- Carries a customer's finger on an air gripper and slides 3.9 mm radially. Datum: sole, and outer face when closed, 24.6 mm from the axis.
- Housing slot, before its hard coat, which closes it by 0.025 mm: 10.3 wide and 5.8 high, then a 6 mm neck up to 8.6; it ends 3.6 mm inside the outer face. Vertical play 0.03 mm at most.
- Lever from below: round head 4.98 mm across, 14.55 mm in from the outer face, reaching up to 2.5 mm above the sole as it swings.
- Finger: two M3 screws, 16 and 22.5 mm up, with 5 mm sleeves on either radial face.
- Cover: opening 10.4 mm wide, starting 9.4 mm in, 9.5 to 11 mm up.
- Two more jaws at 120°. Between them a rod end, 12 mm across with a 2 mm bevel, rises 3.6 mm above the soles as they open.
- 9 N m about any axis at rest; coolant mist; 9,000 a year.

Coolant and a sliding foot call for a hardenable stainless steel, 420. At 9,000 a year I cast the shape in wax-die tooling, mill the fits, harden the foot and grind it to its own coated slot. That holds the vertical play to 0.02 mm.

The foot is 21.8 mm long, almost to the axis, for the longest guide. Rounded corners keep the three noses apart when closed, and a 1 mm ramp under each lets the rod's end rise past.

The post is 10 × 8 mm and 26 mm high over the sole. Its weakest place is the neck, about 9 × 6 mm: a tangential 9 N m gives 9000 / (9 × 6² / 6) = 167 MPa. A 2 mm radius at the inner root and 0.75 mm in the guide grooves ease the corners.

The lever works in a 5 mm cross slot, 3.2 mm deep, with a lead-in because the head enters blind. Sleeve seats on both faces let the finger sit on either side.

The part in FreeCAD (millimetres):

```python
"""Jaw. Origin: under the middle of the outer face, level with the sole. +X is outward."""

import FreeCAD as App
import Part
from FreeCAD import Vector

STROKE = 3.9  # of each jaw
ANODISE_UM = 25  # hard coat; half grows outward on each face, so a slot or bore closes by its thickness
GUIDE_PLAY = 0.015 + ANODISE_UM / 1000  # the flange runs with 0.01 to 0.02 in height; jaws are ground to their housing's coated slots
NECK_PLAY = 0.03 + ANODISE_UM / 1000  # the neck runs with 0.025 to 0.035, as its slot springs inward when long fingers grip a bore
EDGE = 0.3  # broken edges
HOUSING_H = 60.6
HEIGHT = 78
JAW_R = 24.6  # outer face, closed
JAW_W, JAW_T = 10, 8
SOLE_Z = 52
JAW_H = HEIGHT - SOLE_Z
FLANGE_H = 5.8
FOOT_H = HOUSING_H - SOLE_Z
NECK_W = 6
FOOT_L, NOSE_ROUND, NOSE_RAMP = 21.8, 1.5, 1  # the closed noses all but meet; the ramp clears the rod's crown
HEEL = 1.7  # bevel under the outer face
JAW_EDGE = 0.15
POST_ROOT = 2  # the post flares into the foot, under the cap
NECK_ROOT, GUIDE_ROOT = 0.75, 0.2  # radii of a guide groove: under the post, and on the ground flange
POST_Z = FOOT_H + 0.3  # the post clears the housing's top
JAW_FLANGE, JAW_NECK = FLANGE_H - GUIDE_PLAY, NECK_W - NECK_PLAY
INSTEP_Z = FOOT_H - 0.2  # top of the foot, inward of the post
FINGER_TOP, FINGER_PITCH = 3.5, 6.5
FINGER_Z = (JAW_H - FINGER_TOP, JAW_H - FINGER_TOP - FINGER_PITCH)
FINGER_THREAD = 3
FINGER_SINK = 3.5
SLEEVE_D, SLEEVE_L, SLEEVE_EDGE = 5, 1.3, 0.2
PIVOT_R = 12
DRIVE_W = 5  # groove in the rod and slot in the jaw
DRIVE_X = PIVOT_R - STROKE / 2 - JAW_R  # middle of the jaw's slot, from its outer face
DRIVE_DEPTH, DRIVE_CORNER = 3.2, 1


def section(points):
    """A closed outline on the jaw's flank; its points are (x, z)."""
    corners = [Vector(x, -JAW_W / 2, z) for x, z in points]
    return Part.Face(Part.makePolygon(corners + corners[:1]))


JAW_SIDE = [(-HEEL, 0), (0, HEEL), (0, JAW_H), (-JAW_T, JAW_H), (-JAW_T, INSTEP_Z), (-FOOT_L, INSTEP_Z),
            (-FOOT_L, NOSE_RAMP), (-FOOT_L + NOSE_RAMP, 0)]


def shape_foot(blank, stock=0, guide_root=GUIDE_ROOT, neck_root=NECK_ROOT):
    """Gives a jaw's blank its nose, guide grooves and drive slot; a casting keeps stock on the faces that run."""
    neck, flange = JAW_NECK / 2 + stock, JAW_FLANGE + stock
    # Round corners at the nose
    nose = Part.makeBox(2 * FOOT_L, JAW_W, 4 * JAW_H, Vector(-FOOT_L, -JAW_W / 2, -2 * JAW_H))
    nose = nose.makeFillet(NOSE_ROUND, [e for e in nose.Edges if e.BoundBox.ZLength > JAW_H])
    foot = blank.common(nose).removeSplitter()
    # A guide groove in each flank; the flange's edge is broken along the flank and round the nose
    groove = Part.makeBox(4 * FOOT_L, JAW_W, POST_Z - flange, Vector(-2 * FOOT_L, neck, flange))
    groove = groove.makeFillet(neck_root, [e for e in groove.Edges
                                           if e.CenterOfMass.distanceToPoint(Vector(0, neck, POST_Z)) < 1e-3])
    foot = foot.cut(groove).cut(groove.mirror(Vector(0, 0, 0), Vector(0, 1, 0))).removeSplitter()
    level = [e for e in foot.Edges if all(abs(v.Z - flange) < 1e-3 for v in e.Vertexes)]
    foot = foot.makeChamfer(EDGE + stock, [e for e in level
                                           if abs(e.CenterOfMass.y) > neck + 1e-3 and e.CenterOfMass.x < -HEEL])
    foot = foot.removeSplitter()
    roots = [e for e in foot.Edges
             if all(abs(abs(v.Y) - neck) < 1e-3 and abs(v.Z - flange) < 1e-3 for v in e.Vertexes)
             and abs(abs(e.CenterOfMass.y) - neck) < 1e-3]
    foot = foot.makeFillet(guide_root, roots)
    # Cross slot for the lever's head, with a lead-in on both sides
    width = DRIVE_W - 2 * stock
    slot = Part.makeBox(width, JAW_W, 2 * DRIVE_DEPTH, Vector(DRIVE_X - width / 2, -JAW_W / 2, -DRIVE_DEPTH))
    slot = slot.makeFillet(DRIVE_CORNER, [e for e in slot.Edges if e.BoundBox.YLength > JAW_W / 2])
    low, high = DRIVE_W / 2 + EDGE + 1, DRIVE_W / 2 - stock
    lead_in = section([(DRIVE_X - low, -1), (DRIVE_X + low, -1),
                       (DRIVE_X + high, EDGE + stock), (DRIVE_X - high, EDGE + stock)]).extrude(Vector(0, JAW_W, 0))
    return foot.cut(slot).cut(lead_in).removeSplitter()


blank = section(JAW_SIDE).extrude(Vector(0, JAW_W, 0))
blank = blank.makeFillet(POST_ROOT, [e for e in blank.Edges
                                     if e.CenterOfMass.distanceToPoint(Vector(-JAW_T, 0, INSTEP_Z)) < 1e-3])
blank = blank.makeChamfer(JAW_EDGE, [e for e in blank.Edges if e.CenterOfMass.z > INSTEP_Z + POST_ROOT + 1e-3])
jaw = shape_foot(blank)
# Finger threads, with a sleeve seat at both ends
for z in FINGER_Z:
    jaw = jaw.cut(Part.makeCylinder(FINGER_THREAD / 2, JAW_T, Vector(-JAW_T, 0, z), Vector(1, 0, 0)))
    for x, inward in ((0, Vector(-1, 0, 0)), (-JAW_T, Vector(1, 0, 0))):
        mouth = Vector(x, 0, z)
        seat = mouth + inward * SLEEVE_L
        sink = (FINGER_SINK - FINGER_THREAD) / 2
        jaw = jaw.cut(Part.makeCylinder(SLEEVE_D / 2, SLEEVE_L, mouth, inward))
        jaw = jaw.cut(Part.makeCone(SLEEVE_D / 2 + SLEEVE_EDGE, SLEEVE_D / 2, SLEEVE_EDGE, mouth, inward))
        jaw = jaw.cut(Part.makeCone(FINGER_SINK / 2, FINGER_THREAD / 2, sink, seat, inward))

result = jaw.removeSplitter()
Part.show(result)
```
